This lid seals a robot's hull against 1 m of water and carries its camera turret and battery. Coordinates (x left, y aft, z up) start on the ground between the wheels. The hull's rim, 156 x 220 at z 138.6, takes fourteen M3 screws 4.5 in from its edge; a sponge seal is squeezed to 3.4. At (0, -29) a 41 mm turret housing bolts up to z 144, on four M3 at radius 27.5 with a 41 x 2.5 O-ring. The turret sweeps a 140 mm circle above it, from z 154.5 up. Below hang a servo (ears z 123, output (0, 15), holes 49.5 x 10 centred at x -10.1), an encoder reader (38, -29, 117), a gear guard at z 102 (screws (±4.5, -70), (0, 34.5)), a fuse screw (15, 39, 139) and a cable tie (-16, 43, 136). Above sit a 121 x 33 x 52 battery, underside (4.5, 71, 122) on sponge pads squeezed to 3.4, its hood at z 174 with M4 screws (±17, 48.25), an XT60 socket (43, 48, 177) and an M6 vent (-58, 28). 100 yearly.

Posts below, a deep well and a tall bar above would need a costly mould with deep cores, and the cable tie's saddle would need slides; 100 a year can't pay for that. Laser-sintered PA12 makes them all in one piece. It is porous, so it is impregnated and painted.

The skin is 3 mm. Under the turret it rises into a 136 mm plinth, with ribs running to a 65 mm hub that takes the housing's inserts. Posts reach down to the servo, reader and gear guard, each at its own height.

The battery well has 2 mm walls and is closed toward the hull, so changing the pack never opens the seal. It has 0.5 mm of play all round. The bar in front holds the power socket, potted in, and the hood's two screws; a notch lets a finger lift the pack.

Stops 6 mm across and 3.4 mm high limit the seal's squeeze. The screw holes are 3.8 mm for M3, because lid and hull shrink unequally.

The part in build123d (millimetres):

```python
"""Deck."""

import math
from build123d import *

CORNERS = [(1, -1), (-1, -1), (1, 1), (-1, 1)]  # front left, front right, rear left, rear right
PAN_Y = -29
INSERT_D = 4
INSERT_HOLE_L = 7.5
ST22_PILOT = 1.8
ST29_PILOT = 2.4
PLAY = 0.2  # a side, round what is pushed into a printed pocket
TIE = (8, 2.5, 1)
TIE_SADDLE = (12, 3)
LEAD_D, LEAD_DROP = 3, 2  # the battery's pair inside the hull, and how far it lies from the middle of a tie
HULL_W = 156
WALL = 3
HULL_EDGE_R = 2.5
DECK_Z = 150
DECK_L = 220
RIM_W = 10
SEAM_Z = 138.6
DECK_UNDER_Z = 142
STOP_D = 6
DECK_SCREW_IN, DECK_SCREW_SEAT_Z = 4.5, 147.6
DECK_HOLE_D = 3.8
DECK_HEAD_D = 6.5
DECK_SCREW_X, DECK_SCREW_Y = HULL_W / 2 - DECK_SCREW_IN, DECK_L / 2 - DECK_SCREW_IN
DECK_SCREWS = [(s * DECK_SCREW_X, k * DECK_SCREW_Y / 2) for s in (1, -1) for k in range(-2, 3)] + [(s * DECK_SCREW_X / 3, e * DECK_SCREW_Y) for s in (1, -1) for e in (1, -1)]
RIB_T = 2.5
DECK_T, PLINTH_D, PLINTH_Z, PAN_HUB_D, PAN_HUB_Z = 3, 136, 153.5, 65, 144
BATTERY, BATTERY_AT = (121, 33, 52), (4.5, 71, 122)
WELL_PLAY, WELL_WALL, WELL_LIP_H = 0.5, 2, 2.5  # the well is shut off from the hull and has no drain: the pack is sealed, and water is tipped out
WELL_Z = BATTERY_AT[2] - (DECK_UNDER_Z - SEAM_Z)
BAR_Y = 42.5
BAR_HALF = 57
HOOD_T = 3
HOOD_SCREW_X = 17
BAR_END_Y, HOOD_Z = BATTERY_AT[1] - BATTERY[1] / 2 - WELL_PLAY, BATTERY_AT[2] + BATTERY[2]
BAR_MID_Y = (BAR_Y + BAR_END_Y) / 2
NOTCH_W, NOTCH_Z = 22, 156  # in the bar, for a finger to lift the pack by its middle
THUMB_WELL = (7, 6)
THUMB_INSERT_D = 5
POWER_X = 43
POWER_FLANGE = (28, 11, 3.5)
POWER_BODY = (16, 8, 14)
POWER_SCREW_X = 11  # its two screws take the plug's pull
FUSE_HOLDER = (22, 8, 14)
FUSE_X = 15
FUSE_Z = 139
FUSE_SCREW_Y = -9
DECK_TIE_AT, HULL_TIE_AT = (-16, 43, 136), (69, 40, 101)  # the battery's pair is tied at both ends of its loop
VENT_AT = (-58, 28)
HOUSING_D = 41
HOUSING_SCREW_R = 27.5
HOUSING_RING_SEAT = (48, 2)
MODULE = 0.8
PAN_TEETH = 80
PINION_TEETH = 30
PAN_SERVO = dict(length=40.4, width=20, ears=54.5, ear_t=2.5, pitch=49.5, across=10, hole=4.4, up=10, down=26.7, axis=10.1, collar=13, collar_h=1.6, spline=5.9, teeth=25, spline_h=3.8, screw=3)  # its wide holes let the mesh be set
PAN_SERVO_Y = PAN_Y + MODULE * (PAN_TEETH + PINION_TEETH) / 2
PAN_SERVO_Z = 123
SERVO_BOOT = (2, 6, 3)
SERVO_LEAD_SLOT = 4.2
READER = (26, 20, 3.5)
READER_Z = 117
READER_SCREW_R = 38
READER_PITCH = 12
FORK_Z = 97.5
FORK_T = 3
FORK_POST_R = 41
FORK_POST = (16, 8)
FORK_PITCH = 9
GEAR_GUARD_T = 1.5
GEAR_GUARD_POST_R = 63.5
GEAR_GUARD_Z = FORK_Z + FORK_T
POST_D = 7
BASE = (Align.CENTER, Align.CENTER, Align.MIN)
HANG = (Align.CENTER, Align.CENTER, Align.MAX)
CUT = Mode.SUBTRACT


def polar(r, angle):
    return r * math.cos(math.radians(angle)), r * math.sin(math.radians(angle))


def grid(dx, dy):
    return [(s * dx / 2, e * dy / 2) for s, e in CORNERS]


def frame(origin, z_dir, x_dir=None):
    return Location(Plane(origin=origin, z_dir=z_dir, x_dir=x_dir))


PAN = Pos(0, PAN_Y, 0)
POWER_AT = Pos(POWER_X, BAR_MID_Y - 0.3, HOOD_Z + HOOD_T)
FUSE_AT = Pos(FUSE_X, BAR_END_Y - WELL_WALL - FUSE_HOLDER[1] / 2, FUSE_Z)  # its back lies on the well's wall
TIES = [frame(DECK_TIE_AT, (0, 0, 1), (0, 1, 0)), frame(HULL_TIE_AT, (1, 0, 0), (0, 0, -1))]  # the leads run along y; z points to the saddle's root
HOUSING_SCREWS = [polar(HOUSING_SCREW_R, 45 + 90 * k) for k in range(4)]
READER_SCREWS = [(READER_SCREW_R, s * READER_PITCH / 2) for s in (1, -1)]
FORK_SCREWS = [(s * FORK_PITCH / 2, -FORK_POST_R) for s in (1, -1)]
POWER_SCREWS = [(s * POWER_SCREW_X, 0) for s in (1, -1)]
THUMB_SCREWS = [(s * HOOD_SCREW_X, BAR_MID_Y) for s in (1, -1)]


def servo_holes(servo):
    middle = servo["axis"] - servo["length"] / 2
    return sorted({(middle + x, y + 0) for x, y in grid(servo["pitch"], servo["across"])})


def tie_saddle(reach):
    """A cable tie goes through its web and round its bar, and draws two leads against the bar's flat."""
    bundle, wide, thick = TIE
    with BuildPart() as saddle:
        with BuildSketch(Plane.XZ):
            Circle(bundle / 2)
            with Locations((0, LEAD_D / 2 - LEAD_DROP)):
                Rectangle(bundle, bundle, align=(Align.CENTER, Align.MAX), mode=CUT)
            Rectangle(TIE_SADDLE[1], reach, align=(Align.CENTER, Align.MIN))
        extrude(amount=TIE_SADDLE[0] / 2, both=True)
        with BuildSketch(Plane.XZ):
            Rectangle(bundle, bundle / 2 + thick + 1, align=(Align.CENTER, Align.MIN))
            Circle(bundle / 2, mode=CUT)
        extrude(amount=(wide + 1) / 2, both=True, mode=CUT)
    return saddle.part


well = (BATTERY[0] + 2 * WELL_PLAY, BATTERY[1] + 2 * WELL_PLAY)
servo_ends, guard_seat = sorted({x for x, _ in servo_holes(PAN_SERVO)}), GEAR_GUARD_Z + GEAR_GUARD_T
with BuildPart() as deck:
    with Locations((0, 0, DECK_UNDER_Z)):
        Box(HULL_W, DECK_L, DECK_Z - DECK_UNDER_Z, align=BASE)
    fillet(deck.edges().filter_by(Axis.Y).group_by(Axis.Z)[-1], HULL_EDGE_R)
    with Locations(PAN * Pos(0, 0, DECK_Z)):
        Cylinder(PLINTH_D / 2, PLINTH_Z - DECK_Z, align=BASE)
    chamfer(deck.edges().group_by(Axis.Z)[-1], 0.6)
    with BuildSketch(Plane.XY.offset(DECK_UNDER_Z)):
        RectangleRounded(HULL_W - 2 * RIM_W - 1, DECK_L - 2 * RIM_W - 1, 4)
    extrude(amount=DECK_Z - DECK_T - DECK_UNDER_Z, mode=CUT)
    with Locations(PAN * Pos(0, 0, DECK_UNDER_Z)):
        Cylinder(PLINTH_D / 2 - WALL, PLINTH_Z - DECK_T - DECK_UNDER_Z, align=BASE, mode=CUT)
    with BuildSketch(Plane.XY.offset(PAN_HUB_Z)):  # ribs under the plinth
        with Locations(PAN):
            Rectangle(PLINTH_D - 2, RIB_T)
            Rectangle(RIB_T, PLINTH_D / 2 - 1, align=(Align.CENTER, Align.MAX))
    extrude(amount=PLINTH_Z - DECK_T - PAN_HUB_Z + 0.5)
    with Locations(PAN * Pos(0, 0, PAN_HUB_Z)):
        Cylinder(PAN_HUB_D / 2, PLINTH_Z - PAN_HUB_Z, align=BASE)
    with Locations(*[(x + math.copysign(0.1, x), PAN_SERVO_Y, PAN_SERVO_Z) for x in servo_ends]):
        Box(8.5, PAN_SERVO["width"], PLINTH_Z - DECK_T - PAN_SERVO_Z, align=BASE)  # posts for the pan servo
    with Locations((PAN_SERVO["axis"], PAN_SERVO_Y, PAN_SERVO_Z)):  # its lead and boot ride up these slots
        for long, wide in ((10, SERVO_LEAD_SLOT), (SERVO_BOOT[0] + 2 * PLAY, SERVO_BOOT[1] + 4 * PLAY)):
            Box(long, wide, PAN_SERVO["down"] - 2, align=(Align.MIN, Align.CENTER, Align.MIN), mode=CUT)
    with Locations(PAN * Pos(READER_SCREW_R, 0, READER_Z)):
        Box(8, READER[1], PLINTH_Z - DECK_T - READER_Z, align=BASE)  # post for the encoder's reader
    with Locations(PAN * Pos(0, -FORK_POST_R, guard_seat)):
        Box(*FORK_POST, PLINTH_Z - DECK_T - guard_seat, align=BASE)  # post for the gear guard and the slip ring's fork
    with Locations(PAN * Pos(0, GEAR_GUARD_POST_R, guard_seat)):
        Cylinder(POST_D / 2, PLINTH_Z - DECK_T - guard_seat, align=BASE)  # the guard's rear post
    with Locations(FUSE_AT * Pos(0, FUSE_SCREW_Y, 0)):
        Cylinder(POST_D / 2, DECK_Z - 1 - FUSE_Z, align=BASE)  # boss for the fuse holder
        Cylinder(ST29_PILOT / 2, 8.5, align=BASE, mode=CUT)
    add(TIES[0] * tie_saddle(DECK_Z - 1 - DECK_TIE_AT[2]))
    with BuildSketch(Plane.XY.offset(WELL_Z - WELL_WALL)):
        with Locations(BATTERY_AT[:2]):
            RectangleRounded(well[0] + 2 * WELL_WALL, well[1] + 2 * WELL_WALL, 4)
    extrude(amount=DECK_Z + WELL_LIP_H - WELL_Z + WELL_WALL)
    with BuildSketch(Plane.XY.offset(DECK_Z)):  # the bar in front of the battery
        with Locations((0, BAR_MID_Y)):
            RectangleRounded(2 * BAR_HALF, BAR_END_Y - BAR_Y, 3)
    extrude(amount=HOOD_Z - DECK_Z)
    with BuildSketch(Plane.XY.offset(HOOD_Z)):
        with Locations((POWER_X, BAR_MID_Y)):
            RectangleRounded(POWER_FLANGE[0], BAR_END_Y - BAR_Y, 3)
    extrude(amount=HOOD_T)
    with BuildSketch(Plane.XY.offset(WELL_Z)):
        with Locations(BATTERY_AT[:2]):
            RectangleRounded(*well, 2)
    extrude(amount=HOOD_Z + HOOD_T - WELL_Z, mode=CUT)
    with Locations(POWER_AT):
        Box(POWER_BODY[0] + 2 * PLAY, POWER_BODY[1] + PLAY, HOOD_Z + HOOD_T - DECK_Z + DECK_T, align=HANG, mode=CUT)  # the power socket is potted in here
        with Locations(*POWER_SCREWS):
            Cylinder(ST22_PILOT / 2, 7.5, align=HANG, mode=CUT)
    with Locations((-POWER_X + 2, BAR_MID_Y - 0.3, DECK_Z - DECK_T)):
        Box(26, 7, HOOD_Z - DECK_Z, align=BASE, mode=CUT)  # cored out from below
    with BuildSketch(Plane.XZ.offset(-BAR_Y)) as notch:
        with Locations((0, NOTCH_Z)):
            Rectangle(NOTCH_W, HOOD_Z - NOTCH_Z, align=(Align.CENTER, Align.MIN))
        fillet(notch.vertices().group_by(Axis.Y)[0], 6)
    extrude(amount=BAR_Y - BAR_END_Y, mode=CUT)
    with Locations(PAN):
        Cylinder(HOUSING_D / 2 + PLAY, PLINTH_Z, align=BASE, mode=CUT)
        Cylinder(HOUSING_RING_SEAT[0] / 2, PAN_HUB_Z + HOUSING_RING_SEAT[1], align=BASE, mode=CUT)
        with Locations(*[(x, y, PAN_HUB_Z) for x, y in HOUSING_SCREWS]):
            Cylinder(INSERT_D / 2, INSERT_HOLE_L, align=BASE, mode=CUT)
        with Locations(*[(x, y, READER_Z) for x, y in READER_SCREWS], *[(x, y, guard_seat) for x, y in [*FORK_SCREWS, (0, GEAR_GUARD_POST_R)]]):
            Cylinder(ST29_PILOT / 2, 9.5, align=BASE, mode=CUT)
    with Locations(*[(x, PAN_SERVO_Y + y, PAN_SERVO_Z) for x, y in servo_holes(PAN_SERVO)]):
        Cylinder(ST29_PILOT / 2, 9, align=BASE, mode=CUT)
    with Locations(*[(x, y, HOOD_Z) for x, y in THUMB_SCREWS]):
        Cylinder(THUMB_WELL[0] / 2, THUMB_WELL[1], align=HANG, mode=CUT)
        Cylinder(THUMB_INSERT_D / 2, THUMB_WELL[1] + INSERT_HOLE_L, align=HANG, mode=CUT)
    with Locations(*[(x, y, SEAM_Z) for x, y in DECK_SCREWS]):
        Cylinder(STOP_D / 2, DECK_UNDER_Z - SEAM_Z, align=BASE)  # stops that limit the gasket's squeeze
        Cylinder(DECK_HOLE_D / 2, 20, align=BASE, mode=CUT)
        with Locations((0, 0, DECK_SCREW_SEAT_Z - SEAM_Z)):
            Cylinder(DECK_HEAD_D / 2, 5, align=BASE, mode=CUT)
    with Locations((*VENT_AT, DECK_Z)):
        Cylinder(3.15, 10, mode=CUT)

result = deck.part
```
